Coordinates in mm: x forward, y left, z up.
- Houses a pressed parachute pack, 287 × 144.5 × 179.5 and 4.3 kg, in an aircraft's belly. It carries the door's hinge and the latch's servo.
- Hull: flat inner face at z = 104. The opening runs from x = −547 to −253 and y = −91 to 77.
- Door: swings 135° about a 3 mm pin along x, at y = −80, z = 104.5.
- Servo: shaft upright at x = −400, y = 86. Its case is 42 × 20 × 60 and stands from z = 116 up. The 28 mm arm turns at z = 110 and reaches under the door's catch. The servo must be changeable from inside the empty bay.
- Two 4 mm ropes, the parachute's bridle, leave forward at y = ±70, at floor level, by slots in the hull, 14 mm wide, that run from the opening to x = −230.
- Room: pylon plates at z = 301; a socket's tip at x = −548, z = 168; keel beams from y = ±98.5; an antenna nut at x = −241, y = 51; a frame at x = −428 to −423 that arches over the bay, with its inner edges at y = ±78 and z = 302 and its feet ending at z = 181.6, above the servo.
- Load: the pack at 3.8 g, 160 N on the door, of which about 95 N reach the latch.
- 40 a year; damp, −20 to +40 °C.

Box, hinge and servo mount have to keep their places to each other, or the latch misses the door. Printing them as one PA12 piece fixes that without a jig or a mould.

The box is 292 mm long and 150 mm wide, with 2 mm walls and its roof at z = 300. That leaves 288 × 146 mm inside for the pack. A 3.3 mm flange reaches 12 mm beyond each end and is bonded to the hull. It is cut back at the front for the antenna's nut and the rope slots.

Three knuckles, each 12 mm wide, carry the door's pin in a 3.2 mm bore. A sloping face beside them stops the open door at 135°.

The servo sits in a block on the left wall and goes in from the bay's side, where a recess takes a screwed cap. The block ends at y = 98.2, just short of the keel beam. Two notches, 10 mm wide in the foot of the front wall, let the ropes out.

CAD program (build123d, mm):

```python
"""Parachute bay."""

import math
from functools import cache
from types import SimpleNamespace
from build123d import *

BOND = 0.1  # glue line
SHELL = 2.5
WING_SKIN = 1.5
SKIN_END = -461
HINGE_X = -468
TRAILING_X = -546
SURFACE_R = 10
SKIN_END_HALF = 10.3
WING_SIDES = {1: (0.13, 46, 33.5), -1: (0.07, 24, 15)}
PANEL_T = 4
BELLY_Z = 104
BAY_X, BAY_HALF, BAY_TOP, BAY_WALL, BAY_FLANGE, DOOR_Y = (-546, -254), 73, 300, 2, 12, (-91, 77)
BRIDLE_SLOT = (-230, 70)
DOOR_HINGE, DOOR_OPEN, DOOR_BARREL, KNUCKLE, LATCH_AT = (-80, 104.5), 135, 8, 12, (-400, 86, 110)  # the hinge runs along the right edge, at y and z
ANTENNA_AT = (-241, 51)
REAR_SPAR_X = -456
LARGE = SimpleNamespace(servo=(11, 31, 60, 20), shaft=12, arm=28, link=60,
                        skin=WING_SKIN, skin_end=SKIN_END - HINGE_X, half=SKIN_END_HALF, slopes=(WING_SIDES[1][0], WING_SIDES[-1][0]),
                        opening=(26, 104, -94, 22), screws=((36, -22), (65, -84)), screw_d=2.9, nose=SURFACE_R, chord=HINGE_X - TRAILING_X, wall=1.3, wire=3,
                        foot=(14, 40), spar=(REAR_SPAR_X - HINGE_X, PANEL_T), eye=4.5)
CUT = Mode.SUBTRACT


def steps(first, last, count):
    return [first + (last - first) * k / count for k in range(count + 1)]


def block(x0, x1, y0, y1, z0, z1):
    (x0, x1), (y0, y1), (z0, z1) = sorted((x0, x1)), sorted((y0, y1)), sorted((z0, z1))
    return Solid.make_box(x1 - x0, y1 - y0, z1 - z0, Plane((x0, y0, z0)))


def rod(start, end, d):
    way = Vector(end) - Vector(start)
    return Solid.make_cylinder(d / 2, way.length, Plane(start, z_dir=way))


def prism(wire, way):
    return Solid.extrude(Face(wire), way)


def rounded(x0, x1, y0, y1, r, z=0.0, far_r=None):
    """A rectangle with round corners; far_r is their radius at y0."""
    outline = Face(Wire.make_polygon([(x, y, z) for x, y in ((x0, y0), (x1, y0), (x1, y1), (x0, y1))]))
    for y, radius in ((y0, far_r or r), (y1, r)):
        outline = outline.fillet_2d(radius, [v for v in outline.vertices() if abs(v.Y - y) < 1e-6])
    return outline.outer_wire()


def door_opening(grow=0.0):
    return rounded(BAY_X[0] - 1 - grow, BAY_X[1] + 1 + grow, DOOR_Y[0] - grow, DOOR_Y[1] + grow, 7 + grow)


LATCH = Plane(LATCH_AT, x_dir=(-1, 0, 0), z_dir=(0, -1, 0)).location  # the servo stands on its shaft, its arm pointing into the bay
LATCH_CAP = LATCH * Pos(0, -36, LARGE.servo[3] / 2)
LATCH_SCREWS = [(-LARGE.servo[0] - 6, 0), (LARGE.servo[1] + 6, 0)]
ARM_TIP_Y, CATCH = LATCH_AT[1] - LARGE.arm - 3.75, 7
BRIDLE_Y = (BRIDLE_SLOT[1], -BRIDLE_SLOT[1])
KNUCKLES_X = steps(BAY_X[0] + KNUCKLE / 2, BAY_X[1] - KNUCKLE / 2, 2)


def along_hinge(first, last, d):
    return rod((first, *DOOR_HINGE), (last, *DOOR_HINGE), d)


def latch_cap_outline(grow=0.0):
    return rounded(LATCH_SCREWS[0][0] - 5 - grow, LATCH_SCREWS[1][0] + 5 + grow, -9 - grow, 9 + grow, 3)


@cache
def make_parachute_bay():
    (x0, x1), (hy, hz), base, side, r = BAY_X, DOOR_HINGE, BELLY_Z + BOND, BAY_HALF + BAY_WALL, DOOR_BARREL / 2
    rear, front, long, thick = LARGE.servo
    with BuildPart() as bay:
        add(block(x0, x1, -side, side, base, BAY_TOP))
        add(block(x0 - BAY_FLANGE, x1 + BAY_FLANGE, -80, 81, base, base + 3.3))
        add([block(x1, x1 + 14, y, math.copysign(90, y), 0, 200) for y in (ANTENNA_AT[1] - 14, BRIDLE_Y[1] + 7)], mode=CUT)  # clears the antenna's nut and the bridle's slots
        add(LATCH * block(-rear - 14, front + 14, -4, -10 - long, -thick / 2 - 2.2, thick / 2 + 2))
        add(block(x0, x1, DOOR_Y[0], -side, hz - 2, hz + 7) & prism(door_opening(-BOND), (0, 0, 200)))
        add(block(x0 + BAY_WALL, x1 - BAY_WALL, -BAY_HALF, BAY_HALF, base - 1, BAY_TOP - BAY_WALL), mode=CUT)
        add(block(x0 - 1, x1 + 1, hy - r - 0.5, -side, 90, hz + r + 0.5), mode=CUT)
        add(Pos(0, hy, hz) * Rot(X=-DOOR_OPEN) * block(x0 - 1, x1 + 1, 0, 30, BELLY_Z - SHELL - hz, 5), mode=CUT)  # the open door lies on this face
        add(block(x0 - 1, x1 + 1, ARM_TIP_Y - CATCH - 1, DOOR_Y[1], 90, base + 1.7), mode=CUT)  # lets the door be hooked over the latch before it is pinned
        add([block(x1 - 3, x1 + 14, y - 5, y + 5, base - 1, base + 9) for y in BRIDLE_Y], mode=CUT)
        for x in KNUCKLES_X:
            add([along_hinge(x - KNUCKLE / 2, x + KNUCKLE / 2, DOOR_BARREL), block(x - KNUCKLE / 2, x + KNUCKLE / 2, hy - r - 1, -side + 0.5, hz + 1, hz + r + 1)])
        add(along_hinge(x0 - 30, x1 + 1, DOOR_PIN_D + 0.2), mode=CUT)
        add([LATCH * room for room in (block(-rear - 0.15, front + 0.15, -6, -6.3 - long, -thick / 2, thick), block(-7.5, 7.5, 2.5, -7, -7.5, thick),
                                       block(-7.5, LARGE.arm + 5, 2.5, -2.5, -7.5, thick), block(11, 23, -long, -long - 20, -5, thick))], mode=CUT)
        add(LATCH_CAP * prism(latch_cap_outline(0.3), (0, 0, 5)), mode=CUT)
        add([LATCH_CAP * rod((x, y, a), (x, y, b), d) for x, y in LATCH_SCREWS for a, b, d in ((0, -9.5, 2.3), (BAY_HALF, 3 * BAY_HALF, 10))], mode=CUT)
    return bay.part


DOOR_PIN_D = 3

result = make_parachute_bay()
```
